Stray light at the back of a camera lens reflects off the bright mount, and this piece must hide the mount's bore and end face from the sensor. With the camera's mounting face as z = 0 and the front as plus, the mount has a 34 x 0.5 mm inside thread from z = 0.2 to 2.4, a 36.4 mm bore behind that, and an end face at z = -4.6 that is 40.6 mm across; screw heads begin at z = 2.6. A 30.16 mm glass holder slides through the middle without touching, its rear end moving between z = -3.1 and -6.8, which is also as far back as this piece may reach; it carries no load, works in dry air, and is needed 20,000 times a year.

One sleeve with a lip covers both bright surfaces. It is turned from 6061-T6 tube and anodised black.

The 31 mm bore leaves 0.42 mm all round the sliding holder. The lip is 0.9 mm thick and 40.4 mm across, so it covers the end face and stays just inside the boss. It ends at z = -5.5.

Forward of the lip, a 33.2 mm waist passes through the mount's bore with a wall of 1.1 mm. The 34 mm thread then runs up to z = 2.3, which keeps it 0.3 mm clear of the screw heads. The lip seats on the end face and sets the depth.

There are no spanner slots: they would break up the dark face, and a rubber ring wrench is enough for a piece that carries no load.

The model, in CadQuery:

```python
"""Rear baffle. A black sleeve that covers the mount's bright end and bore, and surrounds the sliding glass holder, whose rear end stands out by up to 1.3 mm at the back of its stroke."""

import cadquery as cq

EDGE = 0.3
NIP = 0.2
UNDERCUT = 0.8
BOSS_D = 40.6
BOSS_L = 4.6
BAFFLE_THREAD = 34
BAFFLE_THREAD_Z = 0.2
BAFFLE_D, BAFFLE_T, BAFFLE_TOP = 31, 0.9, 2.3

waist_d, end, thread_z = BAFFLE_THREAD - UNDERCUT, -BOSS_L - BAFFLE_T, BAFFLE_THREAD_Z - EDGE
bore_r, flange_r, waist_r, thread_r = BAFFLE_D / 2, (BOSS_D - NIP) / 2, waist_d / 2, BAFFLE_THREAD / 2

baffle = (
    cq.Workplane("XZ")
    .polyline([
        (bore_r, end + NIP),
        (bore_r + NIP, end),
        (flange_r - EDGE, end),
        (flange_r, end + EDGE),
        (flange_r, -BOSS_L),
        (waist_r, -BOSS_L),
        (waist_r, thread_z),
        (thread_r, thread_z),
        (thread_r, BAFFLE_TOP - EDGE),
        (thread_r - EDGE, BAFFLE_TOP),
        (bore_r, BAFFLE_TOP),
    ])
    .close()
    .revolve(360, (0, 0, 0), (0, 1, 0))
)

result = baffle
```
